A cooling unit on a cabinet door blows cold air out of a round opening just above its return-air inlet. Left alone, the cold air would be drawn straight back in. Design the part that prevents this, for about 100 m³/h.

Datum: x from the unit's centreline, y from the panel's cabinet-side face into the cabinet, z from the unit's bottom, in mm.

- Panel: M4 threads at x = ±71, z = 251.
- Inlet holes: x = -53 to 53, z = 172 to 254; keep them open.
- Outlet: 89 diameter, centre x = -30, z = 314. Its guard reaches down to z = 268.
- The part passes through a door cut-out from x = -82 to 82 when the unit is hung.
- It may reach to y = 48.

Fitters will handle it, so no sharp free corners. Dry cabinet air; 3,000 a year.

The air has to be turned up and away, and a bent strip does that. I use 1 mm galvanised steel, laser cut with three legs: a flange on the panel, a shelf and a vane.

The shelf lies at z = 265, between the inlet's top at 254 and the guard at 268. It stands 12 out from the panel. From there a 40 vane rises at 45°, so the tip reaches y = 40.6, inside the limit. The width is 156, which passes the cut-out with 4 to spare on each side.

The flange would cover the top of the inlet, so I notch it over 112 of width up to z = 255. Two lugs, each 22 wide, remain at the ends with 4.5 holes for the screws. The vane's free corners are rounded to 6 for the fitter's hands. The four lower corners of the lugs, if left square, could cut a fitter who holds the loose part, so they are rounded to 3.

The model, in CadQuery:

```python
"""Deflector. It throws the cold air up and away, and keeps it from the inlet below.

Here y counts from the unit's front, so the panel's cabinet-side face lies at y = D.
"""

import math

import cadquery as cq

D = 123
T = 1.0
BEND_R = 1.2
CLEAR = 4.5
SIDES = (-1, 1)
SHELF_Z, SHELF, VANE, VANE_ANGLE = 265, 12, 40, 45  # the deflector between inlet and outlet

DEFLECTOR_SEATS = [(s * 71, SHELF_Z - 14) for s in SIDES]

angle = math.radians(VANE_ANGLE)
knee = D + SHELF
miter = T / 2 * math.tan(angle / 2)
tip_y, tip_z = knee + VANE * math.cos(angle), SHELF_Z + VANE * math.sin(angle)
dy, dz = T / 2 * math.sin(angle), T / 2 * math.cos(angle)

# the corners of the two bends, as (y, z)
inner = [(D + T, SHELF_Z - T / 2), (knee - miter, SHELF_Z + T / 2)]
outer = [(D, SHELF_Z + T / 2), (knee + miter, SHELF_Z - T / 2)]

deflector = (
    cq.Workplane("YZ", origin=(-78, 0, 0))
    .polyline([
        (D, SHELF_Z - 21),
        outer[0],
        inner[1],
        (tip_y - dy, tip_z + dz),
        (tip_y + dy, tip_z - dz),
        outer[1],
        inner[0],
        (D + T, SHELF_Z - 21),
    ])
    .close()
    .extrude(156)
)
for corners, r in ((inner, BEND_R), (outer, BEND_R + T)):
    for y, z in corners:
        deflector = deflector.edges(cq.selectors.NearestToPointSelector((0, y, z))).fillet(r)

deflector = deflector.faces(">Y").edges("not |X").fillet(6)
deflector = deflector.cut(
    cq.Workplane("XY").box(112, 2 * T, 20).translate((0, D + T / 2, SHELF_Z - 20))
)
deflector = deflector.faces("<Z").edges("|Y").fillet(3)  # the lugs' lower corners
deflector = deflector.cut(
    cq.Workplane("XZ", origin=(0, D + T, 0))
    .pushPoints(DEFLECTOR_SEATS)
    .circle(CLEAR / 2)
    .extrude(4, both=True)
)

result = deflector
```
